The top plate closes a wall-hung electrical case, carries two fans and lets their air out. Datum: x = 0 at mid-width, y = 0 on the outside of the back, front toward -y, z = 0 at the cover's lower edge. The plate's upper face lies at z = 530.5, and the case is 535 high.

- Fans: 100 mm square, 0.11 kg each, hung below at (±68, -72). Hub 40, bore 96, holes on a 91.5 square for 4.8 mm screws from above.
- Rear: joined for good to a steel ledge under it, 240 wide and 16 deep.
- Cover lugs: M3 screws go down at (±139.7, -69) and (±87.8, -137.4).
- Cover: 0.8 thick, round the front and sides. Its outside has sides at x = ±150, R11 corners, 17° facets, a short crease and a front bow of R750 with its crown at y = -153. Behind y = -21 the case narrows at 45°.

70 m³/h must leave, and no opening may pass a 12.5 mm ball. We need 3,000 a year.

The plate is welded to a steel ledge, so it is steel too: DC01, 1.5 mm. A laser-cut blank goes to the press, where two domes are stretched first and the slots pierced afterwards, so that stretching can't distort them.

The outline stays 0.3 mm inside the cover. Over each fan stands a dome 108 mm across and 4.5 mm high, which stiffens sheet that forty slots have weakened. The slots lie in two rings outside the fan's hub, over its blades, but the outer ring's ends run 3 mm past the bore, over the fan's frame. They are 3.5 and 4.5 mm wide, far below the 12.5 mm ball. Each grille opens about 2,800 mm², of which 2,450 mm² lie over the bore, so 70 m³/h leaves both at 0.0194/0.0049 = 4.0 m/s.

Fan holes are 5.5 mm. The lug holes are 4 mm for M3, because bends and welds decide where the lugs end up. Outline and slot edges are broken by 0.2 mm.

The part in FreeCAD (millimetres):

```python
"""Top plate. Here z = 0 is its underside; HEIGHT and PLATE_Z count from the cover's lower edge."""

import math
import FreeCAD as App
import Part
from FreeCAD import Vector

WIDTH = 300
HEIGHT = 535
SHEET = 1.5  # the plate's thickness
EDGE_BREAK = 0.2  # brushed off the cut edges
CLEAR_M5 = 5.5
WIDE_M3 = 4
COVER_T = 0.8
COVER_R = 1
FRONT_Y = -153
BOW_R, BOW_ANGLE = 750, 9
CREASE_R, CREASE_ANGLE, CREASE_FLAT = 11, 38, 4
FACET_ANGLE = 17
CORNER_R = CREASE_R  # two strokes of the same punch
LAND = 1  # flat between bow and crease, and between the strokes of a corner
RETURN_Y, WING_ANGLE = -21, 45
SIDE_LUG_Y, FRONT_LUG_X = -69, 89
LUG_W = 14
LUG_HOLE = 9.5
SHELF_GAP = 0.3
PLATE_Z = 530.5  # upper face of the top plate
FAN_X, FAN_Y = 68, -72
FAN_P = 91.5
DOME_D, DOME_FLAT_D, DOME_FOOT_R = 108, 74, 6
DOME_H = HEIGHT - PLATE_Z
GRILLE = ((16, 26.5, 35, 25, 3.5), (24, 41, 49, 13, 4.5))  # slots: count, from radius, to radius, sweep, width


def grid(dx, dy, nx=2, ny=2, at=(0, 0)):
    return [Vector(at[0] + (i - (nx - 1) / 2) * dx, at[1] + (j - (ny - 1) / 2) * dy, 0) for i in range(nx) for j in range(ny)]


def sin(angle):
    return math.sin(math.radians(angle))


def cos(angle):
    return math.cos(math.radians(angle))


def tan(angle):
    return math.tan(math.radians(angle))


def polar(radius, angle):
    return Vector(radius * cos(angle), radius * sin(angle), 0)


def trail(start, heading, steps, left=0):
    """Points beside a run of steps, two for a straight and three for an arc.

    A number is a straight, (radius, angle) a bend, positive to the left.
    """
    at, runs = start, []
    for step in steps:
        if isinstance(step, tuple):
            radius, angle = step
            turn = math.copysign(radius, angle)
            centre = at + polar(turn, heading + 90)
            runs.append([centre + polar(left - turn, heading + 90 + angle * f) for f in (0, 0.5, 1)])
            heading += angle
            at = centre + polar(-turn, heading + 90)
        else:
            aside = at + polar(left, heading + 90)
            runs.append([aside, aside + polar(step, heading)])
            at = at + polar(step, heading)
    return runs


def closed(runs):
    edges = [(Part.Arc(*run) if len(run) == 3 else Part.LineSegment(*run)).toShape() for run in runs]
    return Part.Face(Part.Wire(edges))


def sheet_section(start, heading, steps, thickness):
    """The section of a bent sheet that lies to the left of its run."""
    near, far = trail(start, heading, steps), trail(start, heading, steps, thickness)
    back = [run[::-1] for run in far[::-1]]
    return closed([*near, [near[-1][-1], back[0][0]], *back, [back[-1][-1], near[0][0]]])


def cover_steps():
    """The outside of the cover's right half, from the crown to the end of the corner."""
    front = [(BOW_R, BOW_ANGLE), LAND, (CREASE_R, CREASE_ANGLE - BOW_ANGLE), CREASE_FLAT, (COVER_R, FACET_ANGLE - CREASE_ANGLE)]
    stroke = (CORNER_R, (90 - FACET_ANGLE) / 2)
    corner = [stroke, LAND, stroke]
    end = trail(Vector(0, FRONT_Y, 0), 0, [*front, *corner])[-1][-1]
    facet = (WIDTH / 2 - end.x) / cos(FACET_ANGLE)
    return [*front, facet, *corner]


WING_ROOT = WIDTH / 2 + RETURN_Y / tan(WING_ANGLE) - COVER_T / sin(WING_ANGLE)


def shelf_outline():
    """The plate follows the inside of the cover."""
    bow, *right = trail(Vector(0, FRONT_Y, 0), 0, cover_steps(), COVER_T + SHELF_GAP)
    end, root = right[-1][-1], WING_ROOT - SHELF_GAP / sin(WING_ANGLE)
    corners = [end, Vector(end.x, (root - end.x) * tan(WING_ANGLE), 0), Vector(root, 0, 0)]  # clear of the cover's rear edges, which are bent in
    right += [[a, b] for a, b in zip(corners, corners[1:])]
    left = [[Vector(-p.x, p.y, 0) for p in run[::-1]] for run in right[::-1]]
    return closed([[left[-1][-1], bow[0], bow[-1]], *right, [right[-1][-1], left[0][0]], *left])


FAN_CENTRES = grid(2 * FAN_X, 0, 2, 1, (0, FAN_Y))
FAN_HOLES = [hole for centre in FAN_CENTRES for hole in grid(FAN_P, FAN_P, at=centre)]
LUG_HOLES = [
    *(Vector(side * (WIDTH / 2 - COVER_T - LUG_HOLE), SIDE_LUG_Y, 0) for side in (-1, 1)),
    *(Vector(0, FRONT_Y + BOW_R, 0)
      + polar(LUG_HOLE - math.sqrt((BOW_R - COVER_T) ** 2 - (LUG_W / 2) ** 2),
              90 + side * math.degrees(math.asin(FRONT_LUG_X / BOW_R))) for side in (-1, 1)),
]


def cut_edges(sheet):
    """The sharp edges along a sheet's outline and slots. Round holes lie under their fasteners."""
    edges = []
    for face in sheet.Faces:
        u0, u1, v0, v1 = face.ParameterRange
        if abs(face.normalAt((u0 + u1) / 2, (v0 + v1) / 2).z) < 0.1:  # upright cut faces
            edges += [e for e in face.Edges if len(e.Vertexes) > 1 and abs(e.tangentAt(e.FirstParameter).z) < 0.9]
    return edges


def dome_steps():
    """The upper face of a grille, from its axis out to the flat of the plate."""
    run = (DOME_D - DOME_FLAT_D) / 2
    angle = 2 * math.degrees(math.atan(DOME_H / run))
    return [DOME_FLAT_D / 2, (run / sin(angle) - DOME_FOOT_R, -angle), (DOME_FOOT_R, angle)]


def grille_slots():
    return [(polar(inner, 360 * k / count), polar(outer, 360 * k / count + sweep), width) for count, inner, outer, sweep, width in GRILLE for k in range(count)]


def slot(start, end, width):
    """A slot between the centres of its round ends."""
    heading = math.degrees(math.atan2(end.y - start.y, end.x - start.x))
    tip, aside = polar(width / 2, heading), polar(width / 2, heading + 90)
    return closed([
        [start - aside, end - aside],
        [end - aside, end + tip, end + aside],
        [end + aside, start + aside],
        [start + aside, start - tip, start - aside],
    ])


section = sheet_section(Vector(0, SHEET + DOME_H, 0), 0, dome_steps(), -SHEET)
section.rotate(Vector(0, 0, 0), Vector(1, 0, 0), 90)
dome = section.revolve(Vector(0, 0, 0), Vector(0, 0, 1), 360)
dome = dome.cut([slot(*spec).extrude(Vector(0, 0, 2 * DOME_H)) for spec in grille_slots()])
dome = dome.makeChamfer(EDGE_BREAK, cut_edges(dome))

plate = shelf_outline().extrude(Vector(0, 0, SHEET))
holes = []
for points, d in ((FAN_CENTRES, DOME_D), (FAN_HOLES, CLEAR_M5), (LUG_HOLES, WIDE_M3)):
    holes += [Part.makeCylinder(d / 2, SHEET, point) for point in points]
plate = plate.cut(holes)
plate = plate.makeChamfer(EDGE_BREAK, cut_edges(plate))

result = plate.fuse([dome.translated(centre) for centre in FAN_CENTRES])
Part.show(result)
```
